The motor-side half of a 60 mm mecanum wheel, which closes along its axis over nine rollers. Sizes in mm from the wheel's axis and middle plane.
- Rollers: every 40°, right-hand helix at 45°, middles at radius 24.25; 11.5 across, 8.7 at the ends, 25.2 long.
- Pins: 2 across, knurled inner ends 15.8 from the roller's middle. This half alone holds them while rollers go on.
- Outer half: three spigots, 4.5 across and long, at radius 10.6, for 2.2 × 9.5 tapping screws from this side.
- Drive: tapered hexagon, 6.7 across flats, from a shoulder 8 from the middle plane; 0.08 N m.
- Motor plate: 16.5 from the middle plane; its screw heads, 1.65 high, lie beyond radius 19.4. Under 25 N standing, the wheel may lean 3° at most.
- Moulds open straight. 40,000 a year.

Nine lugs have to grip pins that stand at 45 degrees to the mould's opening. Without slides those holes can't be moulded, so I mould a dimple in each lug and drill there, 5/64 inch (1.98 mm). The knurled pin is pressed 3 mm deep and stands by itself.

The hub is ABS, moulded along the axis. The lugs are rounded teardrops that reach radius 28.7, 1.3 mm inside the floor circle, each propped by a rib between two rollers. Their faces stand 0.2 mm off the roller's ends. The scoops round the rollers open toward the middle plane, so the mould releases them.

The rim is 15.7 mm high, which leaves 0.8 mm to the motor plate. When the wheel leans, the rim lands there and stops it at about 3 degrees.

A recess 35.5 mm across keeps the floor 1.2 mm thick. Three sockets of 4.6 mm take the spigots, with the screw heads sunk behind them.

CAD program (build123d, mm):

```python
"""Inner hub right."""

import functools
import math
from build123d import *

DRAFT = 1  # degrees, on moulded walls
BORE_DRAFT = 0.5  # degrees, on ribs, bores and seats
LEAD_IN = 0.3
WHEEL_D = 60
TRACK = 111
SHEET = 2
DECK_W = 74  # also the width between the tabs
TAPPER_CLEAR = 2.4
TAPPER_WELL = 4.5
HEX_AF, HEX_PLAY = 6.7, 0.1
ROLLERS, ROLLER_ANGLE = 9, 45
ROLLER_D = 11.5
CORE_L = 25.2
PIN_D = 2
PIN_DEPTH, PIN_DRILL, DRILL_POINT = 3, 5 / 64 * IN, 118  # the knurled end is pressed to the floor of a bore in the inner lug
ROLLER_R = (WHEEL_D - ROLLER_D) / 2
RIM_GAP = 0.8  # to the tab. Under a heavy standing load the wheel leans 3 degrees, its rim lands on the tab, and the shaft bends no further
INNER_HALF = (TRACK - DECK_W) / 2 - SHEET - RIM_GAP
RECESS_D, FLOOR_Z, HUB_WALL = 35.5, 8, 1.2
BARREL_R = 17.3
WAIST_Z = 10  # where rim and lugs are widest
RIM = [(BARREL_R, 3), (18.8, 6.2), (22, WAIST_Z), (21.1, 12.3)]  # radius, height
RIM_TOP_R = 19
LUG_HEAD_R, LUG_WAIST_R, LUG_TAIL_R, LUG_BLEND = 3.6, 3, 1.3, 2
LUG_CLEAR = 1.3  # the lugs stay this far inside the rollers' circle
LUG_HEAD, LUG_TAIL = (WHEEL_D / 2 - LUG_CLEAR - LUG_HEAD_R, 23), (19, 54)  # radius, and degrees from the roller's middle
GUSSET_ANGLE = 25
GUSSET = [(WAIST_Z, 19.5, 7, 3.4), (1.5, 16.8, 0.9, 0.8)]  # height, radius, half length and half width
LUG_FACE = CORE_L / 2 + 0.2  # along the roller
ROOM_END_R, ROOM_TAPER, ROOM_L = 5, 8, 16  # the scoop round each roller's end
HUB_BOSS_D = 10.6
HUB_SCREWS, HUB_SCREW_R, HUB_SCREW_SEAT = 3, 10.6, 6
POST_D, WELL_BOSS_D, SPIGOT_H, RIB_T = 4.6, 7, 4.5, 1.3  # the spigots guide the outer half before it meets the pins


def tan(degrees):
    return math.tan(math.radians(degrees))


def polar(radius, degrees, z=0):
    return Vector(radius * math.cos(math.radians(degrees)), radius * math.sin(math.radians(degrees)), z)


def peg(d, z0, z1, at=(0, 0), draft=BORE_DRAFT):
    """A round boss or core pin, d across at z0, that narrows toward z1."""
    return Solid.make_cone(d / 2, d / 2 - abs(z1 - z0) * tan(draft), abs(z1 - z0), Plane((*at, z0), z_dir=(0, 0, z1 - z0)))


def mouth(d, z, way, at=(0, 0)):
    """The lead-in of a hole that enters the face at z and runs up (way 1) or down (way -1)."""
    return peg(d + 2 * LEAD_IN, z, z + way * 1.5 * LEAD_IN, at, 45)


def hexagon(af):
    with BuildSketch() as outline:
        RegularPolygon(af / 2, 6, major_radius=False)
    return outline.sketch


def roller_plane(hand=1):
    """The first roller's middle: z along its pin, x away from the wheel's axis. hand: 1 for a right-hand helix."""
    return Plane((ROLLER_R, 0, 0), x_dir=(1, 0, 0), z_dir=(0, hand * tan(ROLLER_ANGLE), 1))


PIN_BORE_DEPTH = PIN_DEPTH - ((PIN_DRILL - PIN_D) / 2 + LEAD_IN) / tan(DRILL_POINT / 2)  # at full size; the pin's chamfer seats in the drill's cone


def lug():
    """The teardrop that carries one end of the first roller."""
    head, tail = polar(*LUG_HEAD, WAIST_Z), polar(*LUG_TAIL, WAIST_Z)
    length, diagonal = (head - tail).length, LUG_HEAD_R * math.sqrt(0.5)
    with BuildPart() as drop:
        with BuildSketch(Plane(tail, x_dir=head - tail, z_dir=(0, 0, -1))):
            with BuildLine():
                back = Spline((-LUG_TAIL_R, 0), (0, LUG_TAIL_R), (length / 2, LUG_WAIST_R), (length, LUG_HEAD_R),
                              (length + diagonal, diagonal), (length + LUG_HEAD_R, 0))
                Line(back @ 1, back @ 0)
            make_face()
        revolve(axis=Axis(tail, head - tail))
    return drop.part


def gusset():
    """The rib that props the lug on the barrel, between two rollers."""
    with BuildPart() as rib:
        for z, radius, length, width in GUSSET:
            with BuildSketch(Plane.XY.offset(z)):
                with PolarLocations(radius, 1, GUSSET_ANGLE):
                    Ellipse(length, width, rotation=180)
        loft(ruled=True)
    return rib.part


@functools.cache
def roller_room():
    """The scoop round the first roller's end. It opens toward the middle plane, so that the halves close over the rollers."""
    with BuildPart() as room:
        for along in (LUG_FACE, LUG_FACE - ROOM_L):
            r = ROOM_END_R + (LUG_FACE - along) * tan(ROOM_TAPER)
            with BuildSketch(roller_plane().offset(along)):
                with BuildLine():
                    ThreePointArc((-r, 0), (0, -r), (r, 0))
                    Polyline((r, 0), (r, 2 * ROOM_END_R), (-r, 2 * ROOM_END_R), (-r, 0))
                make_face()
        loft(ruled=True)
    return room.part


def pin_bore(d, depth):
    """A hole with a drill's point in the face of the first inner lug, d across down to that depth."""
    floor = LUG_FACE + depth
    with BuildPart() as bore:
        with BuildSketch(Plane.XZ):
            Polygon((0, LUG_FACE - 1), (d / 2, LUG_FACE - 1), (d / 2, floor), (0, floor + d / 2 / tan(DRILL_POINT / 2)), align=None)
        revolve(axis=Axis.Z)
    return roller_plane() * bore.part


def pin_spot():
    """A moulded dimple that centres the drill, and stays as the bore's lead-in."""
    return pin_bore(PIN_DRILL + 4 * LEAD_IN, -LEAD_IN / tan(DRILL_POINT / 2))


def round_the_hub(shape):
    return [shape.rotate(Axis.Z, k * 360 / ROLLERS) for k in range(ROLLERS)]


@functools.cache
def hub_rim(height):
    """Rim, lugs, floor and barrel of a right-hand hub half."""
    with BuildPart() as rim:
        with BuildSketch(Plane.XZ):
            with BuildLine():
                Spline(*RIM, (RIM_TOP_R, height), tangents=((0.05, 1), (-0.6, 1)))
                Polyline((RIM_TOP_R, height), (0, height), (0, 0), (BARREL_R - RIM[0][1] * tan(DRAFT), 0), RIM[0])
            make_face()
        revolve(axis=Axis.Z)
        ring, lugs = rim.part, round_the_hub(lug())
        add(lugs)
        fillet(new_edges(ring, *lugs, combined=rim.part), LUG_BLEND)
        add(round_the_hub(gusset()))
        add(peg(RECESS_D, height, FLOOR_Z, draft=DRAFT), mode=Mode.SUBTRACT)
        fillet([e for e in rim.edges().filter_by(GeomType.CIRCLE) if e.radius > BARREL_R and e.arc_center.Z > FLOOR_Z - 0.1], 0.5)
        add(peg(2 * (BARREL_R - HUB_WALL), 0, FLOOR_Z - HUB_WALL, draft=DRAFT), mode=Mode.SUBTRACT)
        add(round_the_hub(roller_room()), mode=Mode.SUBTRACT)
    return rim.part


HUB_SCREW_PLACES = [tuple(polar(HUB_SCREW_R, k * 360 / HUB_SCREWS))[:2] for k in range(HUB_SCREWS)]


@functools.cache
def hub_half(height, boss_d):
    """The rim with its middle boss, screw bosses and ribs."""
    under = FLOOR_Z - HUB_WALL
    with BuildPart() as half:
        add(hub_rim(height))
        add(peg(HUB_BOSS_D, under, 0, draft=DRAFT))
        add([peg(boss_d, under, 0, at) for at in HUB_SCREW_PLACES])
        with BuildSketch(Plane.XY.offset(under)):
            with PolarLocations((HUB_BOSS_D / 2 + BARREL_R - HUB_WALL) / 2, HUB_SCREWS):
                Rectangle(BARREL_R - HUB_WALL - HUB_BOSS_D / 2 + 1, RIB_T)
        extrude(amount=1 - under, taper=BORE_DRAFT)
    return half.part


@functools.cache
def inner_hub_moulding():
    """The right-hand inner half before its lugs are drilled."""
    with BuildPart() as hub:
        add(hub_half(INNER_HALF, WELL_BOSS_D))
        add(round_the_hub(pin_spot()), mode=Mode.SUBTRACT)
        with BuildSketch(Plane.XY.offset(FLOOR_Z)):
            add(hexagon(HEX_AF + HEX_PLAY))
        extrude(amount=-FLOOR_Z, taper=BORE_DRAFT, mode=Mode.SUBTRACT)
        for at in HUB_SCREW_PLACES:
            add(peg(TAPPER_WELL, FLOOR_Z, HUB_SCREW_SEAT, at), mode=Mode.SUBTRACT)
            add(peg(TAPPER_CLEAR + 0.1, 0, HUB_SCREW_SEAT, at), mode=Mode.SUBTRACT)
            add(peg(POST_D, 0, SPIGOT_H, at), mode=Mode.SUBTRACT)
            add(mouth(POST_D, 0, 1, at), mode=Mode.SUBTRACT)
    return hub.part


@functools.cache
def make_inner_hub_right():
    with BuildPart() as hub:
        add(inner_hub_moulding())
        # each bore holds its pin by itself, before the roller goes on
        add(round_the_hub(pin_bore(PIN_DRILL, PIN_BORE_DEPTH)), mode=Mode.SUBTRACT)
    return hub.part


result = make_inner_hub_right()
```
